Two end panels close the box of a low bed that rolls sideways under a larger one. Their outer faces show when it stands in the room.

Datum: the front panel's rear face, x running back.
- The front panel's cover is turned in and stapled on that face, and needs 2 mm of room.
- The back panel, 18 mm thick and 140 mm high, fits between the end panels, its inner face at x = 975.
- Steel angles, 120 mm high, join the corners inside. Each has three 4.8 mm screws into the end panel at 48 mm pitch, centred on its height, at x = 22 and x = 953. They bite 13 mm.
- The box enters its bay back first, with 15 mm of play beyond each end panel's outer face.

The mattress pushes outwards on the panel, and pulls of about 50 N pass along it. 6,000 a year.

The panel shows on one side and holds screws on the other. I use 18 mm plywood faced with oak and varnished, which needs no upholstery and resists knocks.

It is 140 mm high, to match the back panel, and 991 mm long. It starts 2 mm behind the front panel, clear of the staples, and ends flush with the back panel's rear at x = 993, covering that panel's cut end.

The box goes in back first with only 15 mm to spare, so the rear outer corner is rounded to 12 mm. If the box arrives slightly off line, that curve guides it in instead of catching.

Six 3.4 mm pilots are drilled from inside, 14 mm deep for 13 mm of screw. They leave 4 mm under the oak face, less the drill's point. The router cuts the outline with the show face up, and the pilots follow from the other side.

The part in CadQuery (millimetres):

```python
"""Trundle end.

The origin is the middle of the inner face, with z running outwards.
Here x runs forwards, against the brief's: the front panel's rear face is at x = 497.5.
"""

import cadquery as cq

PANEL_T = 18
BOX_W = 975
BOX_H = 140
END_GAP, LEAD_IN = 2, 12  # room for the front's turn-in and staples; radius of the corners that enter first
END_L = BOX_W + PANEL_T - END_GAP
ANGLE_SCREW_X = 22
ANGLE_PITCH = 48
PILOT_5 = 3.4
END_PILOT_DEPTH = 14
SIDES = (-1, 1)


def row(count, pitch):
    return [(k - (count - 1) / 2) * pitch for k in range(count)]


ANGLE_SCREWS = [(ANGLE_SCREW_X, y) for y in row(3, ANGLE_PITCH)]
END_SCREWS = [((PANEL_T + END_GAP) / 2 + s * (BOX_W / 2 - x), y) for s in SIDES for x, y in ANGLE_SCREWS]

pilots = cq.Workplane("XY").pushPoints(END_SCREWS).circle(PILOT_5 / 2).extrude(END_PILOT_DEPTH)

end = (
    cq.Workplane("XY")
    .box(END_L, BOX_H, PANEL_T, centered=(True, True, False))
    .faces("<X")
    .edges(">Z")
    .fillet(LEAD_IN)
    .cut(pilots)
)

result = end
```
